This float gives an underwater vehicle at least 75 N of net lift at 100 m depth, in sea water; 100 are needed a year. From the middle of the decks' top, with x sideways, y aft and z up, a 120 mm tube runs along y at z = 7, in clamps of 70 mm radius. Clamp feet at (±78, ±60) rise 21 mm. M6 studs at (±110, ±133) rise 102 mm, with 7 mm of nut and washer at their foot, and take caps 20 mm across and 21 mm high from above. Cables lie between x = 128 and 170 on each side, up to 32 mm high, from y = −130 to 190, where they cross to the middle. Lamps swing at x = 141 to 183, ahead of y = −170, and their cables lead aft. Side plates stand at x = ±188, and on their inner faces screw heads at y = ±126, z = 6 reach in to x = ±185.25. The top may reach z = 145.

At 100 m the water presses with 1 MPa, so the float is rigid closed-cell foam that bears this without shrinking, under a sprayed polyurethane coat. At 100 a year it is carved from a block, first from the top and then from below.

A middle block 274 mm wide and 111 mm high gives most of the volume. Lower shoulders widen it to 368 mm, 4 mm short of each side plate and 1.25 mm short of its screw heads, and start at y = −155, behind the lamps. An arch of 72 mm radius clears the tube's clamps. Some 10 litres remain, and at an estimated 1.5 kg they lift about 85 N.

The cables get a channel 46 × 36 mm under each shoulder, joined by a way across the stern, where trapped air escapes into the arch. Small pockets clear the clamp feet and stud nuts. The stud holes are 10 mm, so the float drops on easily, and recesses 21 mm deep sink the caps.

The part in CadQuery (millimetres):

```python
"""Float. The decks' top, z = 0 in the brief, is z = 185 here."""

import cadquery as cq

LENGTH, HEIGHT = 480, 296
DECK_TOP = 185
SADDLE_Y = 60
CLAMP_SCREW = 78
FLOAT_HALF, SHOULDER_HALF = 137, 184
FLOAT_SIDE = [(230, DECK_TOP), (230, 239), (189, HEIGHT)]  # one end of the middle block, in y and z
SHOULDER_FRONT = [(155, DECK_TOP), (155, 229), (124, 265)]  # set back for the lamps
SHOULDER_REAR = [(205, DECK_TOP), (205, 229), (179, 265)]
FLOAT_ROUND, FLOAT_BLEND, ARCH_ROUND = 5, 10.5, 3
ARCH_R, ARCH_Z = 72, 196
STUD_X = 110
STUD_Y = 133
STUD_POCKET = (16, 9)
RECESS_D, RECESS_DEPTH, RECESS_ROUND, STUD_HOLE = 28, 21, 3, 10
CHANNEL_X, CHANNEL_Y, CHANNEL_HEIGHT, CHANNEL_CORNER = (126, 172), (-142, 194), 36, 10.5  # the cables run aft under each shoulder
CHANNEL_TURN = 162  # from here they cross into the arch, where the air escapes
LAMP_WAY = 16  # leads a lamp's cable into the channel at any tilt
FOOT_POCKET = (22, 16, 24)  # for a foot of a tube clamp: width, reach past its screw, height
LAMP_X = 162
SIDES = (1, -1)


def foam_block(front, rear, half):
    return (
        cq.Workplane("YZ")
        .polyline([*rear, *[(-y, z) for y, z in reversed(front)]])
        .close()
        .extrude(half, both=True)
        .edges("not <Z")
        .fillet(FLOAT_ROUND)
    )


STUDS = [(s * STUD_X, e * STUD_Y) for s in SIDES for e in (-1, 1)]


def on_blend(edge):
    """Whether an edge lies where a shoulder meets the middle block."""
    c = edge.Center()
    return (
        abs(abs(c.x) - FLOAT_HALF) < 0.01
        and -SHOULDER_FRONT[0][0] - 1 < c.y < SHOULDER_REAR[0][0] + 1
        and DECK_TOP + 1 < c.z < SHOULDER_FRONT[2][1] + 1
    )


def float_skin():
    """Rigid closed-cell foam under a polyurethane coat."""
    arch = (
        cq.Workplane("XZ", origin=(0, 0, ARCH_Z))
        .moveTo(-ARCH_R, -2 * ARCH_R)
        .lineTo(-ARCH_R, 0)
        .threePointArc((0, ARCH_R), (ARCH_R, 0))
        .lineTo(ARCH_R, -2 * ARCH_R)
        .close()
        .extrude(LENGTH, both=True)
    )
    low, high = DECK_TOP + 1, ARCH_Z + ARCH_R + 1
    mouth = cq.selectors.BoxSelector(
        (-ARCH_R - 1, FLOAT_SIDE[2][0], low), (ARCH_R + 1, LENGTH / 2, high)
    ) + cq.selectors.BoxSelector(
        (-ARCH_R - 1, -LENGTH / 2, low), (ARCH_R + 1, -FLOAT_SIDE[2][0], high)
    )
    return (
        foam_block(FLOAT_SIDE, FLOAT_SIDE, FLOAT_HALF)
        .union(foam_block(SHOULDER_FRONT, SHOULDER_REAR, SHOULDER_HALF))
        .edges()
        .filter(on_blend)
        .fillet(FLOAT_BLEND)
        .cut(arch)
        .edges(mouth)
        .fillet(ARCH_ROUND)
    )


def cable_channels():
    """Both cable channels, and the way across the arch that joins them."""
    (inner, outer), (front, rear) = CHANNEL_X, CHANNEL_Y
    half = [(outer, rear), (outer, front), (inner, front), (inner, CHANNEL_TURN)]
    return (
        cq.Workplane("XY", origin=(0, 0, DECK_TOP))
        .polyline([*[(-x, y) for x, y in half], *reversed(half)])
        .close()
        .extrude(CHANNEL_HEIGHT)
        .edges("|Z")
        .fillet(CHANNEL_CORNER)
    )


def float_pockets():
    """The small pockets in the underside: for the lamps' cables, the clamps' feet and the studs."""
    width, reach, height = FOOT_POCKET
    front, rear = -SHOULDER_FRONT[0][0] - LAMP_WAY, CHANNEL_Y[0] + 1.5 * LAMP_WAY
    underside = cq.Workplane("XY", origin=(0, 0, DECK_TOP))
    lamps = (
        underside.pushPoints([(s * LAMP_X, (front + rear) / 2) for s in SIDES])
        .slot2D(rear - front, LAMP_WAY, 90)
        .extrude(CHANNEL_HEIGHT, combine=False)
    )
    feet = (
        underside.pushPoints([(s * CLAMP_SCREW, e * SADDLE_Y) for s in SIDES for e in SIDES])
        .slot2D(2 * reach, width)
        .extrude(height, combine=False)
    )
    studs = (
        underside.pushPoints(STUDS)
        .circle(STUD_POCKET[0] / 2)
        .extrude(STUD_POCKET[1], combine=False)
    )
    return lamps, feet, studs


foam = (
    float_skin()
    .faces(">Z")
    .workplane(origin=(0, 0, HEIGHT))
    .pushPoints(STUDS)
    .cboreHole(STUD_HOLE, RECESS_D, RECESS_DEPTH)
    .faces(">Z")
    .edges("%CIRCLE")
    .fillet(RECESS_ROUND)
    .cut(cable_channels())
)
for pocket in float_pockets():
    foam = foam.cut(pocket)

result = foam
```
